The backbone of an 82 g quadcopter holds four 8 × 20 mm motors upright at (±43, ±32), shaft faces at z 23.6, under 46 mm propellers (mm; x to the left, y rearward, z up from the floor). The shell seats at z 28.8 with 1.5 mm pegs 29.3 from each rotor axis, at −136°, −60° and 34° front left, mirrored elsewhere; the belly seats at z 22.2 with pegs at (±15.2, −24); 2.9 mm screw posts descend at (±17.4, −49.3), (±20.5, 0) and (±17.2, 49); boards lie at z 29.5, screwed at x ±9.3, y −24, 0 and 35; the 22.8 wide pack, top at z 22, stops at y −3 and latches at y 46, and its 6.5 wide tab, standing at y 49 to 55 up to z 38, slides out rearward with it; its 7 × 4 plug floats at y −4.9, z 17; 8.4 mm camera keys sit at y −52.5, z 39.7; button stops land at (±6, 46.4), z 28.8. Each motor has two 0.6 mm leads, lifts 0.32 N and takes landings; 100,000 yearly.

Everything stands on this piece, so it is one ABS moulding whose ducts, pods, webs and rails all draw upright.

Each duct is a 0.9 mm wall that widens from 26.9 to 27.5 mm radius, clear of the 23 mm blades. Three spokes hold the pod. Two are blades 1.4 mm wide and 3.6 mm deep at the pod, where a landing bends them most. The third is a channel open below, 1.4 mm wide inside, which takes the two leads side by side; small nibs keep them in. Each nib reaches in 0.5 mm, to leave 0.5 of the channel's 1.5 mm width there, so the 0.6 mm leads are pressed in one after the other; nibs of 0.3 mm would leave a gap of 0.9, through which one lead can slip alone.

The motor is pressed up against a shoulder, which takes the thrust. Six ribs, 7.8 mm across their tips, crush on the 8 mm can, so the bore needs no fine tolerance. Pegs likewise crush the flats of 1.42 mm hexagon sockets.

Two lengthwise rails lie above the pack and deepen ahead of it into its stop. A notched wall between them lets the plug float. Open-topped forks in the nose take the camera's keys from above.

The part in FreeCAD (millimetres):

```python
"""Duct frame."""

import math
import FreeCAD as App
import Part
from FreeCAD import Vector

WALL = 0.9
DRAFT = 0.7
SHUT_OFF = 4  # lean of the edges along which the halves of a mould shut on each other
SLIP = 0.2  # play of a moulded seat, across
CRUSH, CRUSH_HALF, CRUSH_ANGLES = 0.2, 0.4, range(30, 360, 60)  # what crush ribs give up across, their half width and places
PEG, PEG_FLATS, PEG_LENGTH = 1.5, 1.42, 2.8  # round pegs in hexagon sockets
ROTOR_X, ROTOR_Y = 43, 32
BELLY_TOP, SPLIT, CHEEK_SEAM = 22.2, 28.8, 37
LIP_R = 31
BORE_LOW, BORE_HIGH = 26.9, 27.5
LUG_R, LUG_D, LUG_LOW = 29.3, 3.4, 22.8
LUGS = (-136, -60, 34)
SPOKES, CHANNEL = (-120, 0), 120
SPOKE, SPOKE_WIDTH = [(4.7, 17.8), (25, 20.8), (27.3, BELLY_TOP), (27.3, 23.8), (4.7, 21.4)], 1.4  # radius, height
CHANNEL_TOP, CHANNEL_RISE, CHANNEL_DEPTH = 21.6, 3.6, 3
CHANNEL_WIDTH, CHANNEL_CLIPS = 1.4, (11, 20)
PIP_D = 1.2
PIP_HEIGHT = 0.25
SPOKE_PIP = 7.8
MOTOR_D = 8
MOTOR_TOP = 23.6
POD_D, POD_LOW, POD_TOP, POD_HOLE, POD_PARTING = 10.5, 14.5, 24.5, 4.8, 20.5
POD_WINDOW, POD_SILL, POD_RIB = 2.8, 21.7, 5.9
BELLY_LOW, TAIL = 5, 56.5
LOWER_SIDE = ((-65.7, 39, 0), (-63, 27.4, 4.5), (-48, 25.8, 1.5), (-35, 13.6, 3), (-20, BELLY_LOW, 4), (52.5, BELLY_LOW, 2.5), (TAIL - 0.3, 12, 2), (TAIL + 0.3, 46, 0), (-65.7, 46, 0))
BEVEL_X, BEVEL_SLOPE, HULL_HALF = 11.5, 0.85, 14.55
GUSSET_Y = 52.4
DECK_PAD = 3.4
DECK_PAD_Y = (43.7, 48.3)
TAB_HALF = 3.2
PIVOT = (0, -52.5, 39.7)
NOTCH_HALF = 10.5
LINING = 1
KEY = 8.4
LEAD_IN = 0.3
PILOT = 1.1
CLEAR = 1.6
BOSS_D = 3.2
POST_D = 2.9
SHORT_SCREW = 4
NOSE_SEAT = 25.3
NOSE_POSTS = [(x, -49.3) for x in (-17.4, 17.4)]
WEB_POSTS, TAIL_POSTS = [(x, 0) for x in (20.5, -20.5)], [(x, 49) for x in (17.2, -17.2)]
BELLY_POSTS = WEB_POSTS + TAIL_POSTS
POSTS = [(at, NOSE_SEAT) for at in NOSE_POSTS] + [(at, BELLY_TOP) for at in BELLY_POSTS]
BULKHEAD_Y, VIDEO_Y, BOARD_WEBS, LATCH_Y, TIE_X = -43.1, -24, (0, 35), 46.6, 37
BELLY_PEGS = [(x, VIDEO_Y) for x in (-15.2, 15.2)]
BOARD_Z = 29.5
BOARD_THICK = 0.8
BOARD_TOP = BOARD_Z + BOARD_THICK
BOARD_HOLES = [(x, y) for y in BOARD_WEBS for x in (-9.3, 9.3)]
VIDEO_HOLES = [(x, VIDEO_Y) for x in (-9.3, 9.3)]
PACK_HALF = 11.4
PACK_FRONT = -3
PACK_PLAY = 0.2
PACK_STOP = PACK_FRONT - 0.05
RAIL_X, RAIL_TOP, WEB_RELIEF = 6, 24.6, 1  # the frame's rails above the pack
CONTACT = (7, 4)
CONTACT_Z = 17
BAY_WALL = -4.9
CONTACT_CORNER = 1.2


def polar(r, angle):
    return r * math.cos(math.radians(angle)), r * math.sin(math.radians(angle))


def slope(angle):
    return math.tan(math.radians(angle))


def polygon(points):
    """A closed wire through points."""
    points = [Vector(*p) for p in points]
    return Part.makePolygon(points + points[:1])


def box(x, y, z):
    """A block between two values on each axis."""
    x, y, z = sorted(x), sorted(y), sorted(z)
    return Part.makeBox(x[1] - x[0], y[1] - y[0], z[1] - z[0], Vector(x[0], y[0], z[0]))


def around(middle, size):
    return middle - size / 2, middle + size / 2


def rib(x, y, root, tip, draft=DRAFT, lead=0.0):
    """An upright block that has the sizes x and y at its tip, and grows toward its root; lead chamfers the tip."""
    more = abs(tip - root) * slope(draft)
    (x0, x1), (y0, y1) = sorted(x), sorted(y)
    (low, a), (high, b) = sorted([(root, more), (tip, 0)])
    # a wedge tapers along y, so it is drawn lying down and then stood up
    block = Part.makeWedge(x0 - a, low, -y1 - a, -y1 - b, x0 - b, x1 + a, high, -y0 + a, -y0 + b, x1 + b)
    block.rotate(Vector(0, 0, 0), Vector(1, 0, 0), 90)
    return block.makeChamfer(lead, [e for e in block.Edges if abs(e.CenterOfMass.z - tip) < 1e-3]) if lead else block


def prism(points, span):
    """A polygon of (y, z), drawn out between two values of x."""
    return Part.Face(polygon([(span[0], y, z) for y, z in points])).extrude(Vector(span[1] - span[0], 0, 0))


def notch(half, floor, mouth, y, corner=0.0, flare=0.6):
    """A drafted notch through a wall that stands across the body; its mouth is flared, and corner fills the corners of its floor."""
    way = math.copysign(1, mouth - floor)
    wide = half + abs(mouth - floor) * slope(DRAFT)
    left = [*([(half - corner, floor)] if corner else []), (half, floor + way * corner), (wide, mouth - way * flare), (wide + flare + 0.1, mouth + way * 0.1)]
    outline = [*left, *((-x, z) for x, z in reversed(left))]
    return Part.Face(polygon([(x, y[0], z) for x, z in outline])).extrude(Vector(0, y[1] - y[0], 0))


def post(at, d, root, tip, draft=DRAFT):
    """An upright round that is d across at its tip, and grows toward its root."""
    r = d / 2
    return turned([(0, root), (r + abs(tip - root) * slope(draft), root), (r, tip), (0, tip)]).translated(Vector(*at, 0))


def bore(at, d, mouth, floor, lead=0.2):
    """An upright hole with a lead-in at its mouth."""
    way, r = math.copysign(1, floor - mouth), d / 2
    return turned([(0, mouth), (r + lead, mouth), (r, mouth + way * lead), (r, floor), (0, floor)]).translated(Vector(*at, 0))


def peg_socket(at, mouth, floor, lead=0.2):
    """A hexagon hole: a peg crushes its flats, so it grips without splitting the boss."""
    corners = lambda flats, z: polygon([(*polar(flats / math.sqrt(3), a), z) for a in range(0, 360, 60)])
    throat = mouth + math.copysign(lead, floor - mouth)
    return Part.makeLoft([corners(PEG_FLATS + 2 * lead, mouth), corners(PEG_FLATS, throat), corners(PEG_FLATS, floor)], True, True).translated(Vector(*at, 0))


def crush_ribs(d, mouth, floor):
    """Six pointed ribs in a seat, with a ramp at its mouth; a round that is d across flattens their tips."""
    tip, root, lean = (d - CRUSH) / 2, (d + SLIP) / 2 + 0.15, abs(floor - mouth) * slope(DRAFT) / 2
    section = lambda r, half, z: polygon([(r, -0.05, z), (root, -half, z), (root, half, z), (r, 0.05, z)])
    steps = [(root - 0.05, CRUSH_HALF - 0.2, mouth), (tip + lean, CRUSH_HALF - lean, mouth + math.copysign(0.7, floor - mouth)), (tip - lean, CRUSH_HALF + lean, floor)]
    return spun(Part.makeLoft([section(*step) for step in steps], True, True), *CRUSH_ANGLES)


def turned(points):
    """The solid that an outline of (radius, height) sweeps about z."""
    return Part.Face(polygon([(r, 0, z) for r, z in points])).revolve(Vector(0, 0, 0), Vector(0, 0, 1), 360)


def inset(points, depth):
    """An anticlockwise polygon with every side moved inward."""
    points, out = [Vector(*p) for p in points], []
    for k, here in enumerate(points):
        a, b = (here - points[k - 1]).normalize(), (points[(k + 1) % len(points)] - here).normalize()
        out.append(here + Vector(-a.y - b.y, a.x + b.x, 0) * (depth / (1 + a.dot(b))))
    return out


def blended(points, blends):
    """A polygon with blended corners."""
    edges, ends = [], []
    for k, here in enumerate(points):
        before, after = points[k - 1] - here, points[(k + 1) % len(points)] - here
        ends.append((here + before.normalize() * blends[k], here + after.normalize() * blends[k]))
    for k, (start, end) in enumerate(ends):
        if (start - ends[k - 1][1]).Length > 1e-6:
            edges.append(Part.LineSegment(ends[k - 1][1], start).toShape())
        if (end - start).Length > 1e-6:
            curve = Part.BezierCurve()
            curve.setPoles([start, points[k], end])
            edges.append(curve.toShape())
    return Part.Wire(edges)


def mirrored(shape, normal):
    """A shape's image across a plane through the origin."""
    # mirror() applies a shape's own placement twice; a compound around the shape has none
    return Part.Compound([shape]).mirror(Vector(0, 0, 0), normal)


def both(*shapes):
    return [*shapes, *(mirrored(s, Vector(1, 0, 0)) for s in shapes)]


def each_duct(*shapes):
    """Shapes drawn about the front left rotor's axis, at all four ducts."""
    front = both(*(s.translated(Vector(ROTOR_X, -ROTOR_Y, 0)) for s in shapes))
    return front + [mirrored(s, Vector(0, 1, 0)) for s in front]


def spun(shape, *angles):
    return [shape.rotated(Vector(0, 0, 0), Vector(0, 0, 1), a) for a in angles]


def side_outline(side, depth, x):
    blends = [max(b - depth / 2, b / 3) for *_, b in side]
    return blended([Vector(x, p.x, p.y) for p in inset([p[:2] for p in side], depth)], blends)


def side_block(side, depth=0.0, reach=3.6):
    """The body as seen from the side, with bevelled edges."""
    x = BEVEL_X - 0.85 * depth  # the wall is a little thicker in the bevels
    low = depth + reach * BEVEL_SLOPE
    steps = [(low, -20), (low, -x - reach), (depth, -x), (depth, x), (low, x + reach), (low, 20)]
    return Part.makeLoft([side_outline(side, *s) for s in steps], True, True)


def hull(depth=0.0):
    """The body below the seams."""
    low = HULL_HALF - depth - CHEEK_SEAM * slope(DRAFT)
    return rib((-low, low), (-70, 70), CHEEK_SEAM + depth, 0).common(side_block(LOWER_SIDE, depth))


def cheek_end(z):
    """Where the lower cheeks end at height z; their seam with the shell leans forward."""
    return -GUSSET_Y - (z - SPLIT) * slope(SHUT_OFF)


def channel_height(r):
    """The top of the channel spoke at radius r."""
    return CHANNEL_TOP + CHANNEL_RISE * (r - POD_D / 2) / (BORE_LOW - POD_D / 2)


def channel_bar(width, top, low, start=POD_D / 2 - 0.6, end=BORE_LOW + 0.4, draft=0):
    """A bar along x that rises with the channel spoke; top and low are measured down from its upper face."""
    upper, lower = width / 2, width / 2 + (low - top) * slope(draft)
    outline = [(start, y, channel_height(start) - drop) for y, drop in ((-lower, low), (lower, low), (upper, top), (-upper, top))]
    return Part.Face(polygon(outline)).extrude(Vector(end - start, 0, channel_height(end) - channel_height(start)))


def duct():
    """The front left duct about its own axis, with spokes and motor pod."""
    seat, pod = (MOTOR_D + SLIP) / 2, POD_D / 2
    part = turned([(BORE_LOW, BELLY_TOP), (BORE_LOW + WALL, BELLY_TOP), (BORE_HIGH + WALL, SPLIT), (BORE_HIGH, SPLIT)])
    lugs = []
    for angle in LUGS:
        lug = post(polar(LUG_R, angle), LUG_D - 0.2, SPLIT, LUG_LOW, 1)
        lugs.append(lug.makeFillet(1.2, [e for e in lug.Edges if abs(e.CenterOfMass.z - LUG_LOW) < 1e-3]))
    part = part.fuse(lugs).removeSplitter()
    core = turned([(seat + 0.2, POD_LOW), (pod - 0.1, POD_LOW), (pod, POD_PARTING), (pod - 0.1, POD_TOP - 1), (pod - 0.9, POD_TOP), (POD_HOLE / 2, POD_TOP),
                   (POD_HOLE / 2 + 0.05, MOTOR_TOP), (seat - 0.05, MOTOR_TOP), (seat + 0.06, POD_LOW + 0.3)])
    core = core.fuse(crush_ribs(MOTOR_D, POD_LOW + 1, POD_SILL)).removeSplitter()
    core = core.fuse(spun(rib((pod - 0.5, POD_RIB - 0.1), around(0, WALL), POD_PARTING, POD_LOW + 0.4), *range(30, 360, 60))).removeSplitter()
    core = core.fuse(spun(rib((pod - 0.5, POD_RIB - 0.1), around(0, WALL), POD_PARTING, POD_PARTING + 0.7, 5.6), *range(30, 360, 60))).removeSplitter()
    blade = Part.Face(polygon([(r, -SPOKE_WIDTH / 2, z) for r, z in SPOKE])).extrude(Vector(0, SPOKE_WIDTH, 0))
    spokes = spun(blade, *SPOKES) + spun(channel_bar(CHANNEL_WIDTH + 2 * WALL + 0.1, 0, CHANNEL_DEPTH), CHANNEL)
    part = part.fuse([core, *spokes]).removeSplitter()
    part = part.cut(spun(box((POD_HOLE / 2 + 0.9, pod + 1), around(0, POD_WINDOW), (POD_SILL, POD_TOP + 1)), *SPOKES, CHANNEL))
    # the leads' way: up the pod, along the channel and under the duct's wall
    part = part.cut(spun(channel_bar(CHANNEL_WIDTH, WALL, 4, seat - 0.5, BORE_HIGH + 1.5, 1.5), CHANNEL))
    part = part.cut(spun(rib((seat - 0.5, pod + 1), around(0, CHANNEL_WIDTH), POD_LOW - 1, CHANNEL_TOP - CHANNEL_DEPTH - 0.3), CHANNEL))
    for r in CHANNEL_CLIPS:  # two nibs keep the leads in, as their gap is narrower than a lead; they are moulded through a window
        part = part.cut(spun(channel_bar(CHANNEL_WIDTH + 0.1, -1, CHANNEL_DEPTH + 1, r - 1, r + 1), CHANNEL))
        nibs = channel_bar(CHANNEL_WIDTH + WALL, CHANNEL_DEPTH - 0.55, CHANNEL_DEPTH, r - 0.8, r + 0.8).cut(box((0, LIP_R), around(0, CHANNEL_WIDTH - 0.9), (0, SPLIT)))
        part = part.fuse(spun(nibs, CHANNEL)).removeSplitter()
    return part


def web(y, half):
    return rib((-half, half), around(y, WALL), SPLIT, BELLY_TOP)


def ring_x(y):
    """Half the body's width at y, to the middle of the duct walls."""
    return ROTOR_X - math.sqrt((BORE_HIGH + WALL / 2) ** 2 - (abs(y) - ROTOR_Y) ** 2)


def rail():
    """The left rail above the pack. Ahead of it, it deepens into the pack's stop and a brace for the plug's fork."""
    low, pad = CONTACT_Z - CONTACT[1] / 2 - LEAD_IN, DECK_PAD_Y
    side = [(VIDEO_Y, SPLIT), (VIDEO_Y, RAIL_TOP + 1), (BAY_WALL - 8, RAIL_TOP - 1), (BAY_WALL - 1, low), (PACK_STOP - 0.07, low), (PACK_STOP, BELLY_TOP),
            (TAIL - 0.6, BELLY_TOP), (TAIL - 0.6, SPLIT), (pad[0], SPLIT), (pad[0], SPLIT - WALL), (pad[0] - 1, RAIL_TOP), (BOARD_WEBS[0] + 2, RAIL_TOP), (BOARD_WEBS[0], SPLIT)]
    blade = rib(around(RAIL_X, WALL), (VIDEO_Y, TAIL), SPLIT, low, 0.5).common(prism(side, (0, PACK_HALF)))
    return blade.fuse(box(around(RAIL_X, DECK_PAD), pad, (SPLIT - WALL, SPLIT))).removeSplitter()  # the button's stop lands on this pad


def plug_fork():
    """The wall that the bay plug's flanges straddle; the plug floats in its notch."""
    low = CONTACT_Z - CONTACT[1] / 2 - LEAD_IN
    wall = rib((-RAIL_X, RAIL_X), around(BAY_WALL, LINING), SPLIT, low, 0.5, 0.25)
    return wall.cut(notch(CONTACT[0] / 2 + PACK_PLAY, CONTACT_Z + CONTACT[1] / 2 + PACK_PLAY, low, around(BAY_WALL, 3), CONTACT_CORNER))


def make_duct_frame():
    # lower cheeks, with a fork for each key of the cradle
    frame = hull().common(box((-20, 20), (-80, BULKHEAD_Y), (BELLY_TOP, CHEEK_SEAM)))
    frame = frame.cut(hull(WALL))
    behind = [(cheek_end(SPLIT), SPLIT), (0, SPLIT), (0, 50), (cheek_end(50), 50)]
    frame = frame.cut([prism(behind, (-20, 20)), box(around(0, 2 * NOTCH_HALF), (-80, BULKHEAD_Y), (0, 50))])
    prong_top = PIVOT[2] + 2.6
    fork = rib((NOTCH_HALF + 0.15, NOTCH_HALF + 0.15 + LINING), around(PIVOT[1], KEY + 5.6), BELLY_TOP, prong_top, 0.5, LEAD_IN).common(side_block(LOWER_SIDE, WALL / 2))
    key_way = notch((KEY + SLIP) / 2, PIVOT[2] - KEY / 2, prong_top, (-20, 20)).rotated(Vector(0, 0, 0), Vector(0, 0, 1), 90)
    frame = frame.fuse(both(fork.cut(key_way.translated(Vector(0, PIVOT[1], 0))))).removeSplitter()
    # cross webs; the pack passes under them, and only the latch's web comes down to it
    frame = frame.fuse([web(y, ring_x(y) + 0.5) for y in (VIDEO_Y, BOARD_WEBS[1], LATCH_Y)]).removeSplitter()
    # the bulkhead leans back
    (front, back), lean = around(BULKHEAD_Y, LINING), 0.15
    half = ring_x(BULKHEAD_Y) + 0.7
    frame = frame.fuse(prism([(front, BELLY_TOP), (back, BELLY_TOP), (back + lean, SPLIT), (front + lean, SPLIT)], (-half, half))).removeSplitter()
    frame = frame.fuse([web(BOARD_WEBS[0], TIE_X), *both(rib(around(TIE_X, WALL), (-4.9, 4.9), SPLIT, BELLY_TOP))]).removeSplitter()
    span, below = PACK_HALF + 0.5, BELLY_TOP - 1
    frame = frame.cut(rib((-span, span), (VIDEO_Y - 2, BOARD_WEBS[1] + 2), below, RAIL_TOP - 0.5))
    frame = frame.cut(both(box((RAIL_X, span), around(LATCH_Y, 2), (below, BELLY_TOP + WEB_RELIEF))))
    # tail wall, open in the middle for the battery's tab
    corner = TAIL - (HULL_HALF - BEVEL_X) * BEVEL_SLOPE
    outline = [(TAB_HALF + 0.5, TAIL), (TAB_HALF + 0.5, TAIL - 1.1), (BEVEL_X - 0.4, TAIL - 1.1), (HULL_HALF - 1.1, corner - 0.5), (HULL_HALF - 1.1, LATCH_Y),
               (HULL_HALF, LATCH_Y), (HULL_HALF, corner), (BEVEL_X, TAIL)]
    tip = inset(outline, (SPLIT - BELLY_TOP) * slope(DRAFT))
    tail = Part.makeLoft([polygon([(x, y, SPLIT) for x, y in outline]), polygon([(p.x, p.y, BELLY_TOP) for p in tip])], True, True)
    frame = frame.fuse(both(tail)).removeSplitter()
    frame = frame.fuse(both(rail())).removeSplitter()
    frame = frame.fuse(plug_fork()).removeSplitter()
    frame = frame.cut(prism([(TAIL - 0.7, BELLY_TOP), (TAIL + 1, BELLY_TOP), (TAIL + 1, BELLY_TOP + 1.3)], (-span, span)))  # lead-in for the pack
    # cups for the shell's posts
    frame = frame.fuse(both(rib((NOTCH_HALF + 0.7, 23), (-GUSSET_Y + 0.1, -46.6), SPLIT, NOSE_SEAT))).removeSplitter()
    frame = frame.fuse(both(rib((HULL_HALF - 0.6, 22), (LATCH_Y - 0.3, GUSSET_Y - 0.8), SPLIT, BELLY_TOP))).removeSplitter()
    frame = frame.fuse([post(at, BOSS_D + 2 * WALL, SPLIT, BELLY_TOP) for at in WEB_POSTS]).removeSplitter()
    frame = frame.cut(both(rib((NOTCH_HALF + 1.7, NOSE_POSTS[1][0] - POST_D / 2 - 1.1), around(NOSE_POSTS[1][1], 3.4), SPLIT, NOSE_SEAT + WALL)))
    # bosses for the boards and for the pegs that hold the belly until its screws are in
    for at in BOARD_HOLES + VIDEO_HOLES:
        frame = frame.fuse([post(at, BOSS_D - 0.1, SPLIT, BOARD_TOP - SHORT_SCREW - 1.3), post(at, BOSS_D - 0.1, SPLIT, BOARD_Z, 3.8)]).removeSplitter()
    frame = frame.fuse([post(at, PEG + SLIP + 2 * WALL, SPLIT, BELLY_TOP) for at in BELLY_PEGS]).removeSplitter()
    frame = frame.cut(each_duct(turned([(0, BELLY_TOP - 1), (BORE_LOW + 0.3, BELLY_TOP - 1), (BORE_HIGH + 0.4, SPLIT), (0, SPLIT)])))
    frame = frame.fuse(each_duct(duct())).removeSplitter()
    frame = frame.cut(each_duct(*(peg_socket(polar(LUG_R, a), SPLIT, SPLIT - PEG_LENGTH - 0.6) for a in LUGS)))
    pip = post(polar(SPOKE_PIP, CHANNEL), PIP_D, channel_height(SPOKE_PIP) - WALL / 2, channel_height(SPOKE_PIP) + PIP_HEIGHT, 10)
    frame = frame.fuse(spun(pip.translated(Vector(ROTOR_X, -ROTOR_Y, 0)), 0, 180)).removeSplitter()
    frame = frame.cut([bore(at, PILOT, BOARD_Z, BOARD_TOP - SHORT_SCREW - 0.6) for at in BOARD_HOLES + VIDEO_HOLES])
    frame = frame.cut([peg_socket(at, BELLY_TOP, BELLY_TOP + PEG_LENGTH + 0.6) for at in BELLY_PEGS])
    frame = frame.cut([post(at, POST_D + 0.2, SPLIT + 1, seat + WALL) for at, seat in POSTS])
    frame = frame.cut([post(at, CLEAR, seat - 1, SPLIT, 0) for at, seat in POSTS])
    return frame.removeSplitter()


result = make_duct_frame()
Part.show(result)
```
